Behind the drone's body stands a thin mast with the satellite receiver and compass on top. I need its foot, 60 a year.

Let the mast's axis be the origin, y aft, and z = 0 the top of the frame plate. The plate ends 41 mm ahead of the axis. It has four captive M3 threads at x = ±7, y = −57 and −46. On the way aft the foot passes the shell's tail through an opening 23 mm wide that reaches up to z = 16.5; the shell's outside is 29 mm ahead of the axis. The mast is a 15 mm aluminium tube with a 13 mm bore, to be bonded in with its lower end at z = 26. A 3 mm lead comes along the middle of the opening, 8 mm above the plate, and must turn up into the mast without a sharp bend.

Mast and receiver weigh about 80 g, doubled by a hard landing. Keep magnetic metal away. Rain reaches the outer half.

The load is tiny: 1.6 N on a 41 mm overhang, under 0.1 MPa in the arm. The opening and the lead shape this part.

The arm is 22 mm wide and 16 mm high, 0.5 mm clear of the opening on each side and above. Inside it runs an 8 mm passage that turns up into the mast with a 14 mm radius. Drilling could only make two holes that meet at a corner, so I sinter the foot in PA12, which is also non-magnetic and needs no mould.

At its end a round tower, 22 mm across, rises to 52 mm and holds 26 mm of the mast in a 15.3 mm bore; the clearance is for adhesive. A gusset 10 mm thick climbs about 17 mm up the tower's front to stiffen the corner. It starts 3 mm behind the shell, so the shell stays free. Four 3.4 mm holes take the screws down through the full height of the arm.

CAD program (OpenSCAD, mm):

```openscad
// Mast foot. z = 0 lies on the upper plate and the mast stands on the z axis; its lead runs inside.

$fn = 96;

M3_CLEAR = 3.4;
PLATE_T = 2;
LOWER_Z = 194;  // underside of the lower plate
BAY_H = 40;  // room between the plates
BAY_Z = LOWER_Z + PLATE_T;
UPPER_Z = BAY_Z + BAY_H;
TOP_Z = UPPER_Z + PLATE_T;
TAIL_Y = 146;
PRINT_FIT = 0.3;
MAST_Y = 175;
MAST_D = 15;
MAST_Z = 264;
MAST_L = 184;
MAST_FOOT_W = 22;
MAST_FOOT_H = 16;
MAST_FOOT_Y = 112;
MAST_SOCKET_Z = 290;
MAST_WAY_D = 8;
MAST_WAY_R = 14;
MAST_SCREWS = [for (x = [-7, 7], y = [118, 129]) [x, y]];

reach = MAST_Y - MAST_FOOT_Y;
seat = MAST_Z - TOP_Z;
middle = MAST_FOOT_H / 2;
socket_h = MAST_SOCKET_Z - TOP_Z;
rim = 0.6;  // chamfer at the mouth of the socket
eps = 0.01;

module body() {
    translate([-MAST_FOOT_W / 2, -reach, 0])
        cube([MAST_FOOT_W, reach, MAST_FOOT_H]);

    cylinder(d = MAST_FOOT_W, h = socket_h - rim);
    translate([0, 0, socket_h - rim])
        cylinder(r1 = MAST_FOOT_W / 2, r2 = MAST_FOOT_W / 2 - rim, h = rim);

    // rib behind the socket, rooted in the foot
    rotate([90, 0, 90])
        linear_extrude(10, center = true)
            polygon([
                [TAIL_Y + 3 - MAST_Y, middle],
                [-5, middle],
                [-5, MAST_FOOT_H + 24],
                [TAIL_Y + 3 - MAST_Y, MAST_FOOT_H]
            ]);
}

module socket() {
    bore_r = (MAST_D + PRINT_FIT) / 2;
    translate([0, 0, seat])
        cylinder(r = bore_r, h = MAST_L);
    translate([0, 0, socket_h - rim])
        cylinder(r1 = bore_r, r2 = bore_r + rim + eps, h = rim + eps);
}

// channel for the lead: in from the end of the foot, then up into the socket
module way() {
    translate([0, -reach - eps, middle])
        rotate([-90, 0, 0])
            cylinder(d = MAST_WAY_D, h = reach - MAST_WAY_R + 2 * eps);

    translate([0, -MAST_WAY_R, middle + MAST_WAY_R])
        rotate([90, 0, 90])
            rotate([0, 0, -90])
                rotate_extrude(angle = 90)
                    translate([MAST_WAY_R, 0])
                        circle(d = MAST_WAY_D);

    translate([0, 0, middle + MAST_WAY_R - eps])
        cylinder(d = MAST_WAY_D, h = seat + 1 - middle - MAST_WAY_R + eps);
}

difference() {
    body();
    socket();
    way();
    for (p = MAST_SCREWS)
        translate([p[0], p[1] - MAST_Y, 0])
            cylinder(d = M3_CLEAR, h = 3 * MAST_FOOT_H, center = true);
}
```
